A cable chain follows the moving beam of a placement machine. Its moving end must be held out beside the beam and above the tray in which the chain lies.

Datum: the middle of a flat seat on the beam's end. "Outboard" is square to the 810 mm travel.
- The seat has two M5 threads, 64 mm apart along the travel. It reaches 50 mm each way along the travel, and at one end the beam's rear wall rises from it.
- The chain's end bracket bolts on from below, 84 mm outboard and with its top 200 mm up, by two M5 screws 40 mm apart along the travel.
- The tray's inner edge stands 56 mm outboard and 36 mm up.
- Fixed posts begin 119 mm outboard.
- Chain and leads hang with 30 N and pull with up to 60 N along the travel when the beam starts.
- Everything here is accelerated with the beam, so it should be light. 200 a year.

A Z-shaped strip does it with two bends: a foot on the seat, an upright, and an arm over the chain. It is laser-cut from 3 mm 5052-H32, which bends without cracking and is a third of steel's weight.

The strip is 84 mm wide along the travel, because the large force acts that way. On edge, 60 N at 200 mm gives 12,000 / 3,530 = 3.4 MPa. The chain hangs about 41 mm outside the upright, so it also twists it, by roughly 1 mm at the chain, which a loose chain tolerates. The 30 N bend the upright the thin way: 30 x 41 = 1,230 N mm, and 1,230 / 126 = 9.8 MPa, far below the 190 MPa or so at which 5052-H32 yields. The top leans outboard by about 2 mm.

The upright stands 41 to 44 mm outboard and passes the tray's edge with 12 mm to spare. The strip reaches 42 mm each way along the travel, so it clears the beam's wall by 8 mm. The arm ends at 108 mm, 11 mm short of the posts, or 9 mm with the chain's weight on it. Pairs of 5.5 mm holes match the seat and the chain's bracket.

The part in CadQuery (millimetres):

```python
"""Chain mast, in the beam's coordinates: the middle of the seat is at (-722, 180, 1130), outboard is -x, and the travel runs along y."""

import cadquery as cq

CLEAR = {3: 3.4, 4: 4.5, 5: 5.5, 6: 6.6, 8: 9, 10: 11, 12: 13.5}
RAIL_30 = dict(w=28, h=26, pitch=80, screw=8, head=14, sink=12, top=45, gap=6, wide=60, long=97.4, steel=70, along=40, across=40, deep=10)
Y_RAIL_X = {-1: -722, 1: 678}
Y_SEAT_Z = 1065
Y_BLOCK_Y = (50, 180)
FOOT_UNDER = Y_SEAT_Z + RAIL_30["top"]
BEAM_FOOT_T = 20
BEAM_SEAT_Z = FOOT_UNDER + BEAM_FOOT_T
CHAIN_D, CHAIN_R = 30, 75
Y_TRAY_Z = 1150
Y_CHAIN_X = -806

x, top = Y_CHAIN_X + 40, Y_TRAY_Z + 2 * CHAIN_R + CHAIN_D
y = Y_BLOCK_Y[1]
t = 3

mast = (
    cq.Workplane("XZ", origin=(0, y, 0))
    .polyline([
        (Y_RAIL_X[-1] + 14, BEAM_SEAT_Z),
        (x, BEAM_SEAT_Z),
        (x, top),
        (Y_CHAIN_X - 24, top),
        (Y_CHAIN_X - 24, top + t),
        (x + t, top + t),
        (x + t, BEAM_SEAT_Z + t),
        (Y_RAIL_X[-1] + 14, BEAM_SEAT_Z + t),
    ])
    .close()
    .extrude(42, both=True)
)

# bends: radius t inside, 2 * t outside
for u, v, radius in [
    (x, BEAM_SEAT_Z, 2 * t),
    (x + t, BEAM_SEAT_Z + t, t),
    (x, top, t),
    (x + t, top + t, 2 * t),
]:
    mast = mast.edges("|Y").edges(cq.selectors.NearestToPointSelector((u, y, v))).fillet(radius)

# screws into the beam, then those of the chain's end
mast = (
    mast
    .copyWorkplane(cq.Workplane("XY", origin=(Y_RAIL_X[-1], y, BEAM_SEAT_Z + t)))
    .pushPoints([(0, -32), (0, 32)])
    .hole(CLEAR[5], t)
    .copyWorkplane(cq.Workplane("XY", origin=(Y_CHAIN_X, y, top + t)))
    .pushPoints([(0, -20), (0, 20)])
    .hole(CLEAR[5], t)
)

result = mast
```
